Behind the front panel of a refrigerated laboratory unit, the mains terminals need an earthed enclosure. A separate lid closes its top. Datum: the panel's rear face, at the cabinet's centreline and the height of the switch's centre.

1. Enclose the rear of a switch, 1 mm right of centre, 30 mm high and reaching 37 mm back with its tabs, and of a lamp 166 mm right.
2. The panel has four M4 nuts, 43 mm left and 205 mm right, at heights -15.5 and +6.5 mm.
3. A panel opening begins 31.5 mm below the datum. Other parts begin 29 mm above it and 110 mm behind it.
4. House a six-way terminal strip with M4 fixings 62 mm apart, an M4 earth stud, and a fuse holder needing a 12.5 mm hole and, with its tabs, 33 mm of depth.
5. Admit two 8 mm mains cables from behind, one lead from the left and one from below, each through a grommet for a 14 mm hole.
6. The lid is held by two M4 screws at the right.
7. Metal parts must earth reliably.

Build rate: 200 a year.

The panel already forms the front and the lid the top, so this piece needs only a floor, a back and two sides. They fold from one laser-cut blank of 1.2 mm DC01 steel. Two tabs turn outwards to meet the panel's nuts.

The box is 226 mm wide, to take in both switch and lamp, and 70 mm deep. The switch's tabs end 37 mm back, which leaves about 32 mm for connectors and the bend of the wires. Its underside is 29.5 mm below the datum, 2 mm above the panel's opening and 13 mm clear under the switch.

The terminal strip and the earth stud stand on the floor. Both mains cables enter the back wall directly behind the strip, beside the fuse holder. The other leads have their own holes in the left wall and the floor. Two holes in the right wall take press-in nuts for the lid.

The finish is zinc plating rather than paint, so the earth stud and the screws meet conducting metal.

CAD program (CadQuery, mm):

```python
"""Electrical box.

Origin: on the panel's rear face at the cabinet's centreline, level with the box's underside, 29.5 mm below the brief's datum.
"""

import cadquery as cq

THIN, THICK, BEND_R = 1.2, 2, 2  # the cabinet's sheets, and the inside radius of every bend
PANEL_FRONT = -3
PANEL_BACK = PANEL_FRONT + THICK
M4_CLEAR = 4.5
CLINCH_M4 = 5.4
BOX_X, BOX_Z, BOX_D, BOX_H, BOX_TAB = (-32, 194), 240, 70, 54, 18
BOX_SCREWS = [(x, z) for x in (BOX_X[0] - 11, BOX_X[1] + 11) for z in (254, 276)]
LID_SCREWS = [(y, BOX_Z + BOX_H - 10) for y in (28, 54)]
STRIP_AT = (95, 32)
POLE = 8
STRIP_EARS = 62
STRIP_SCREWS = [(STRIP_AT[0] + x * STRIP_EARS / 2, STRIP_AT[1]) for x in (-1, 1)]
EARTH_AT, GAUGE_GROMMET, SIDE_GROMMET, GROMMET_HOLE = (36, 36), (174, 50), (52, 268), 14
FUSE_AT = (147, 254)
FUSE_M = 12
BACK_GROMMETS = [(STRIP_AT[0] + x * 1.5 * POLE, BOX_Z + 15) for x in (-1, 1)]


def block(low, top, bends, radius):
    """Block between two opposite corners, rounded at the bends."""
    size = [b - a for a, b in zip(low, top)]
    return cq.Workplane("XY", origin=low).box(*size, centered=False).edges(bends).fillet(radius)


def folded(outside, inside, bends):
    """Bent sheet, between its outside and inside blocks."""
    return block(*outside, bends, BEND_R + THIN).cut(block(*inside, bends, BEND_R))


def pierce(body, plane, origin, places, d, reach=4):
    pins = cq.Workplane(plane, origin=origin).pushPoints(places).circle(d / 2).extrude(reach, both=True)
    return body.cut(pins)


r, high = BEND_R + THIN, BOX_H - BEND_R

# floor and sides
box = folded(
    ((BOX_X[0], r, 0), (BOX_X[1], BOX_D - r, high)),
    ((BOX_X[0] + THIN, r, THIN), (BOX_X[1] - THIN, BOX_D - r, high)),
    "|Y and <Z",
)

# floor and back
box = box.union(folded(
    ((BOX_X[0] + r, r, 0), (BOX_X[1] - r, BOX_D, high)),
    ((BOX_X[0] + r, r, THIN), (BOX_X[1] - r, BOX_D - THIN, high)),
    "|X and >Y and <Z",
))

# screw tabs
tab = folded(
    ((BOX_X[0] - BOX_TAB, 0, 2 * r), (BOX_X[0] + THIN, 2 * r, high)),
    ((BOX_X[0] - BOX_TAB, THIN, 2 * r), (BOX_X[0], 2 * r, high)),
    "|Z and >X and <Y",
)
box = box.union(tab).union(tab.mirror("YZ", (sum(BOX_X) / 2, 0, 0)))

box = pierce(box, "XZ", (0, 0, 0), [(x, z - BOX_Z) for x, z in BOX_SCREWS], M4_CLEAR)
for x, places, d in ((BOX_X[0], [SIDE_GROMMET], GROMMET_HOLE), (BOX_X[1], LID_SCREWS, CLINCH_M4)):
    box = pierce(box, "YZ", (x, 0, 0), [(y - PANEL_BACK, z - BOX_Z) for y, z in places], d)
for places, d in ((BACK_GROMMETS, GROMMET_HOLE), ([FUSE_AT], FUSE_M + 0.5)):
    box = pierce(box, "XZ", (0, BOX_D, 0), [(x, z - BOX_Z) for x, z in places], d)
for places, d in ((STRIP_SCREWS, CLINCH_M4), ([EARTH_AT], 4), ([GAUGE_GROMMET], GROMMET_HOLE)):
    box = pierce(box, "XY", (0, 0, 0), [(x, y - PANEL_BACK) for x, y in places], d)

result = box
```
